Design the axle that joins a robot's drive wheel to its last gear. Put z 0 at the gear case's inner face, outboard positive.

It turns in two sintered bushes of 4 mm bore, at z -9 to -5 and 3.4 to 7.4. The acetal gear lies at z 7.7 to 12.1 and can take any drive shape within 11 mm; a cover stands at 12.4. On the inboard side an acetal hub is pressed on last, its boss 9 across, from z -17.6 to -9.3, bored to suit. The axle is pushed in from outboard, through gear and bushes.

Worst loads are 0.5 N m and 28 N at z -9.1. It turns at 100 rpm, in household dust. Two go into each robot, so 400,000 a year.

The end that grips the hub must first pass both bushes without scoring them. So the shank is 3.96 mm in the 4 mm bores, and the tip steps down to 3.6 at z -9.8, behind a short cone. A knurl rolled on the tip raises it to 3.8 at most, still clear of the bushes, and bites into the hub.

At the other end a hexagon head, 7 across flats and 2.8 high, sinks into the gear and drives it. It ends at z 12.1, 0.3 short of the cover.

The weakest section is the tip: 0.5 N m gives 16 x 500 / (π x 3.6³) = 55 MPa in shear, low for steel.

At 400,000 a year the shape suits cold heading from wire. Cut from 7 mm hexagon bar, 70 % of the shank's section would be chips.

The model, in FreeCAD:

```python
"""Axle."""

import math

import FreeCAD as App
import Part
from FreeCAD import Vector

CASE_H = 12.4


def polar(r, angle, about=(0, 0)):
    return about[0] + r * math.cos(math.radians(angle)), about[1] + r * math.sin(math.radians(angle))


WHEEL_W = 17
WHEEL_GAP = 0.6
AXLE_D = 4
AXLE_HEX = 7
BUSH_Z = (-9, 3.4)
AXLE_TIP = 3.6  # knurled up to 3.8, it passes the bushes


def outline(*points):
    """A face through points."""
    return Part.Face(Part.makePolygon([*points, points[0]]))


def hexagon(flats, z):
    return outline(*[Vector(*polar(flats / math.sqrt(3), 60 * k), z) for k in range(6)])


def turned(*corners):
    """A solid of revolution about z through corners (r, z)."""
    return outline(*[Vector(r, 0, z) for r, z in corners]).revolve(Vector(0, 0, 0), Vector(0, 0, 1), 360)


AXLE_Z = (-WHEEL_GAP - WHEEL_W + 0.4, BUSH_Z[0] - 0.8, CASE_H - 3.1, CASE_H - 0.3)  # tip, step, underside and top of the head
AXLE_SHANK = [(0, AXLE_Z[0]), (AXLE_TIP / 2 - 0.4, AXLE_Z[0]), (AXLE_TIP / 2, AXLE_Z[0] + 0.6), (AXLE_TIP / 2, AXLE_Z[1]), (AXLE_D / 2 - 0.02, AXLE_Z[1] + 0.5), (AXLE_D / 2 - 0.02, AXLE_Z[2])]

shank = turned(*AXLE_SHANK, (0, AXLE_Z[2]))
head = hexagon(AXLE_HEX, AXLE_Z[2]).extrude(Vector(0, 0, AXLE_Z[3] - AXLE_Z[2]))
axle = shank.fuse(head).removeSplitter()

result = axle
Part.show(result)
```
